- Visible outboard half of a track's undriven wheel, on a small tank-like robot for indoor use.
- Datum: inner edge of the 45 mm wide track, distances outboard along the axle.
- It joins the inboard half at 24 mm, where a spigot 9.2 mm in diameter stands out 4 mm.
- The axle is a fixed M4 screw with a plain 4 mm shank. Its head, 7 mm in diameter and 4 mm high, bears at 31.5 mm and must be reached with a hex key from outside.
- Track links have round bosses of 3.2 mm from 38.4 to 45 mm, which pass at 24.9 mm radius. Their webs end at 39.9 mm, and guide horns reach 38.6 mm and in to 17.5 mm radius.
- The inboard half carries the track; this one steadies the links' outer ends, and passes up to 3.8 N to the axle near the screw head.
- 196 rpm. Nothing may pass the track's outer edge.
- 10,000 a year.

This half is the wheel's face, so it is moulded in ABS, with the parting line and gate at the back edge of the rim where they do not show.

The rim is 46 mm across and 4 mm wide, from 40.2 to 44.2 mm. It clears the link webs by 0.3 mm and stands about 0.3 mm under the bosses, so it catches a link that tips without carrying the normal load. The face is dished 3.5 mm, with a raised flange and six moulded bolt heads for looks.

A tubular hub leads back to the joint. Its 8.5 mm opening lets the screw head sink in and leaves the key a straight way. The hub's floor stops 0.3 mm short of the head. A short 4.3 mm bore through that floor supports the outer end on the shank; 3.8 N on 4 x 2.1 mm is 0.45 MPa. The socket behind it is 9.4 mm, 0.1 mm clear of the spigot for cement, and 0.8 mm deeper than the spigot is long.

The part in CadQuery (millimetres):

```python
"""Outer idler."""

from math import radians, tan
import cadquery as cq

TRACK_X = 56.5                      # inner edge of a track; heights on the wheels count from here
AXLE_HEAD_X = 88
BOLT_D = 1.3
BOLT_H = 0.7
CEMENT_GAP = 0.1
WALL, INSIDE_R, LEAD_IN, DRAFT = 1.8, 0.5, 0.3, 1
END_ROOM = 0.8                      # beyond the spigot, for surplus cement
IDLER_R, TYRE_R = 23, 19
INNER_TREAD, OUTER_TREAD = (15, 24), (40.2, 44.2)
DISH_Z, FLANGE_R, FLANGE_BOLT_R, FLANGE_BOLTS = 40.7, 7.3, 6.3, 6
HEAD_BORE_R, IDLER_HUB_R = 4.25, 6.5
IDLER_BORE = 4.3
END_PLAY = 0.3
IDLER_SPIGOT_R = 4.6
IDLER_SPIGOT_H = 4


def lean(height):
    """What a wall of that height gains by its draft."""
    return height * tan(radians(DRAFT))


def half_section(points):
    """A closed outline of (radius, height) points, to be revolved about z; a third value rounds that corner."""
    outline = [p[:2] for p in points]
    section = cq.Sketch().polygon(outline + outline[:1])
    for r, z, rounding in (p for p in points if len(p) > 2):
        section = section.vertices(cq.selectors.NearestToPointSelector((r, z, 0))).fillet(rounding).reset()
    return section


def bolt_heads(z, radius, count):
    """Moulded bolt heads."""
    return (
        cq.Workplane("XY")
        .workplane(offset=z)
        .polarArray(radius, 0, 360, count)
        .circle(BOLT_D / 2)
        .extrude(BOLT_H, taper=10)
    )


IDLER_SEAM = INNER_TREAD[1]
IDLER_SEAT = AXLE_HEAD_X - END_PLAY - TRACK_X

back, face = OUTER_TREAD
socket_r, socket_end = IDLER_SPIGOT_R + CEMENT_GAP, IDLER_SEAM + IDLER_SPIGOT_H + END_ROOM
flange, lip = DISH_Z + 0.5, DISH_Z + 1.3
section = half_section([
    (IDLER_BORE / 2, socket_end), (socket_r - lean(IDLER_SPIGOT_H), socket_end, INSIDE_R), (socket_r, IDLER_SEAM + LEAD_IN),
    (socket_r + LEAD_IN, IDLER_SEAM), (IDLER_HUB_R - lean(DISH_Z - IDLER_SEAM), IDLER_SEAM), (IDLER_HUB_R, DISH_Z - WALL, INSIDE_R),
    (FLANGE_R, DISH_Z - WALL), (TYRE_R, face - 0.8 - WALL), (TYRE_R + 0.7, face - WALL, INSIDE_R),
    (IDLER_R - WALL - 0.1, face - WALL, INSIDE_R), (IDLER_R - WALL, back), (IDLER_R, back), (IDLER_R - lean(face - back), face, 1),
    (TYRE_R + 0.3, face), (TYRE_R, face - 0.8), (FLANGE_R + 0.1, DISH_Z), (FLANGE_R, flange), (HEAD_BORE_R + 1, flange),
    (HEAD_BORE_R + 0.9, lip), (HEAD_BORE_R, lip), (HEAD_BORE_R - lean(lip - IDLER_SEAT), IDLER_SEAT, INSIDE_R),
    (IDLER_BORE / 2 + LEAD_IN, IDLER_SEAT), (IDLER_BORE / 2, IDLER_SEAT - LEAD_IN)])
wheel = (
    cq.Workplane("XZ")
    .placeSketch(section)
    .revolve(360, (0, 0, 0), (0, 1, 0))
    .union(bolt_heads(flange, FLANGE_BOLT_R, FLANGE_BOLTS))
)

result = wheel
```
